A telescope mount's head stands on a tubular steel pier, and this part closes the pier's top and gives the head its seat. Measured from the pier's axis, the tube below is 300 mm across with a 6 mm wall, and the head's base above is 330 mm square with 35 mm corner radii; four M10 hand-knob studs come down through it on a 276 mm square and reach 12 mm below its underside. The head and its load weigh 2.7 kN, with their centre up to 180 mm from the axis, in an unheated, dewy dome; 120 are needed a year.

The studs stand 195 mm from the axis, 45 mm outside the tube, so the corners work as short brackets. The load's centre can lie beyond the studs' line, which is 138 mm from the axis. If the corners alone held the head, the two on that side would take 2.7 kN × (180 + 138) / 276 = 3.1 kN, and the studs of the other two would pull up with 0.4 kN. Each loaded corner would carry 1.56 kN × 45 mm = 70 N m across a section 167 mm wide. In 12 mm plate that is 17 MPa, so strength does not set the thickness. The thread does: 12 mm gives an M10 stud 1.2 diameters and uses all of its reach.

S235 plate welds straight to the tube. The blank is laser-cut, 330 mm square with 35 mm corners to match the base, and has a 120 mm hole in the middle. The four M10 threads go right through, so they can be tapped in a jig and drain. They are masked when the welded pier is powder coated.

The part in CadQuery (millimetres):

```python
"""Pier top."""

import cadquery as cq

PIER_TOP_T = 12
BASE_W = 330
BASE_CORNER = 35
BASE_SQUARE = 276
BIG_KNOB_THREAD = 10

result = (
    cq.Workplane("XY")
    .rect(BASE_W, BASE_W)
    .extrude(PIER_TOP_T)
    .edges("|Z")
    .fillet(BASE_CORNER)
    .faces(">Z")
    .workplane(origin=(0, 0, PIER_TOP_T))
    .hole(2 * 60)
    .rarray(BASE_SQUARE, BASE_SQUARE, 2, 2)
    .hole(BIG_KNOB_THREAD)
)
```
